The last bend of a small robot arm turns in a fork and carries the motor that spins the tool. Datum: the bend axis in the middle plane; x forward, y left.

- Fork cheeks at y = ±30.5; nothing may swing wider than 64 mm to the rear.
- Right: reducer output face at y = -28, 36 mm across, six M3 on 18 mm, two 3 mm dowels on 27 mm. Peak 12 N m.
- Left: bearing 25 x 37 x 7, outer face at y = 29; two cables enter through its middle.
- Front: motor adapter seats at x = 32, 56 mm across, six M3 on 49 mm, two 3 mm dowels. The motor reaches 74 mm behind it; flange 40 mm across, body eight-sided, 26.5 mm over flats.
- A cap covers the motor's tail.
- A 4 mm pin in the left cheek, 23.5 mm behind the axis, reaches to y = 26.5 and must stop the joint near ±123°.
- 100 a year.

Seats on four sides have to agree closely in a piece only 62 mm long, so I mill it from a 6061-T6 block, 58 x 60 mm with 13 mm corner radii. It clears each cheek by 1.5 mm.

A 36 mm bore runs right through for the motor and leaves almost 5 mm beside its flats for cables. The front opens to 41 mm for the motor's flange and screw heads. The tail stands out at the rear, where four M3 threads hold the cap.

On the right a 7 mm web takes the reducer's screws. If the two dowels carried 12 N m alone, each would see 444 N, or about 49 MPa on the aluminium. The bearing seat on the left is 0.03 mm tight.

The stop costs no extra part: a curved groove, 3 mm deep, lets the pin travel and meets it at 123° each way.

The model, in CadQuery:

```python
"""Wrist body."""

import math
import cadquery as cq

LEAD_IN = 0.5
PITCH = {3: 0.5}
CLEAR = {3: 3.4}

MOTOR_30_CORNERS = 40  # diameter over the flange's corners

FLAT_14_OUT_D = 36
FLAT_14_OUT_CIRCLE = 18
FLAT_14_PIN = 3  # the two dowels in its output face
FLAT_14_PIN_LENGTH = 6
FLAT_14_PIN_CIRCLE = 27

SIZE_11_SEAT = 14 + 6 + 8  # nose, flange and adapter
SIZE_11_CIRCLE = 49
SIZE_11_PIN = 3
SIZE_11_PIN_LENGTH = 6

BEARINGS = {"6805": (25, 37, 7)}
BEARING_GRIPS = {"6805": 0.03}  # the aluminium seats are warmed for fitting, and still grip the smallest ring 40 K above the room
BEARING_SEATS = {name: BEARINGS[name][1] - grip for name, grip in BEARING_GRIPS.items()}
PIN_GRIP = 0.01
PIN_PLAY = 0.03
MARK_D, MARK_DEPTH = 2, 1  # two dimples face each other across each joint when it stands at zero
OUT_5 = -28
OUT_6 = 60
WRIST_STOP_R = 23.5
WRIST_GROOVE = (5.556, 3)
WRIST_TRAVEL = 121
WRIST_W = 58
WRIST_H = 60
WRIST_R = 13
WRIST_REAR = -30
CAP_SCREWS = (38, 40)


def ring(d, count, start=0):
    """Places on a bolt circle."""
    turns = [math.radians(start + 360 * k / count) for k in range(count)]
    return [(d / 2 * math.cos(a), d / 2 * math.sin(a)) for a in turns]


WRIST_FRONT, WRIST_PINS = OUT_6 - SIZE_11_SEAT, ring(SIZE_11_CIRCLE, 3, 90)[:2]  # the adapter fits its dowels only with its zero mark on top


def make_wrist_body():
    side = WRIST_W / 2
    front = cq.Workplane("YZ", origin=(WRIST_FRONT, 0, 0))
    rear = cq.Workplane("ZY", origin=(WRIST_REAR, 0, 0))
    output_side = cq.Workplane("XZ", origin=(0, -side, 0))
    output_face = cq.Workplane("XZ", origin=(0, OUT_5, 0))
    bearing_side = cq.Workplane("ZX", origin=(0, side, 0))

    wrist = (
        cq.Workplane("YZ", origin=(WRIST_REAR, 0, 0))
        .rect(WRIST_W, WRIST_H)
        .extrude(WRIST_FRONT - WRIST_REAR)
        .edges("|X")
        .fillet(WRIST_R)
    )

    # motor bore and seat, with the screws and dowels around them
    motor_seat = MOTOR_30_CORNERS + 1
    tap_core, tap_depth = 3 - PITCH[3], 7 + 3 * PITCH[3]  # the drill goes three pitches further
    wrist = (
        wrist.copyWorkplane(front)
        .hole(36)
        .copyWorkplane(front)
        .cskHole(motor_seat, motor_seat + 2 * LEAD_IN, 90, 9)
        .copyWorkplane(front)
        .pushPoints(ring(SIZE_11_CIRCLE, 6))
        .cboreHole(tap_core, 3, 7, tap_depth)
        .copyWorkplane(front)
        .pushPoints(WRIST_PINS)
        .hole(SIZE_11_PIN - PIN_GRIP, SIZE_11_PIN_LENGTH / 2)
        .copyWorkplane(rear)
        .rarray(CAP_SCREWS[1], CAP_SCREWS[0], 2, 2)
        .cboreHole(tap_core, 3, 7, tap_depth)
    )

    # output of the reducer
    wrist = (
        wrist.copyWorkplane(output_side)
        .hole(FLAT_14_OUT_D + 0.03, OUT_5 + side)
        .copyWorkplane(output_face)
        .pushPoints(ring(FLAT_14_OUT_CIRCLE, 6))
        .hole(CLEAR[3], 7)
        .copyWorkplane(output_face)
        .pushPoints(ring(FLAT_14_PIN_CIRCLE, 2, 90))
        .hole(FLAT_14_PIN + PIN_PLAY, FLAT_14_PIN_LENGTH / 2 + 0.5)
    )

    # bearing seat and the bores behind it
    bearing_seat = BEARING_SEATS["6805"]
    wrist = (
        wrist.copyWorkplane(bearing_side)
        .hole(32, side)
        .copyWorkplane(bearing_side)
        .hole(26, side - (OUT_5 + 7))
        .copyWorkplane(bearing_side)
        .cskHole(bearing_seat, bearing_seat + 2 * LEAD_IN, 90, BEARINGS["6805"][2])
    )

    # groove of the wrist's stop
    inner = WRIST_STOP_R - WRIST_GROOVE[0] / 2
    outer = WRIST_STOP_R + WRIST_GROOVE[0] / 2
    end = math.radians(180 - WRIST_TRAVEL)
    c, s = math.cos(end), math.sin(end)
    wrist = (
        wrist.copyWorkplane(cq.Workplane("XZ", origin=(0, side, 0)))
        .moveTo(outer * c, outer * s)
        .threePointArc((-outer, 0), (outer * c, -outer * s))
        .tangentArcPoint((inner * c, -inner * s), relative=False)
        .threePointArc((-inner, 0), (inner * c, inner * s))
        .tangentArcPoint((outer * c, outer * s), relative=False)
        .close()
        .cutBlind(WRIST_GROOVE[1])
    )

    # zero mark
    return (
        wrist.copyWorkplane(cq.Workplane("XY", origin=(0, side - WRIST_R - 2, WRIST_H / 2)))
        .hole(MARK_D, MARK_DEPTH)
    )


result = make_wrist_body()
```
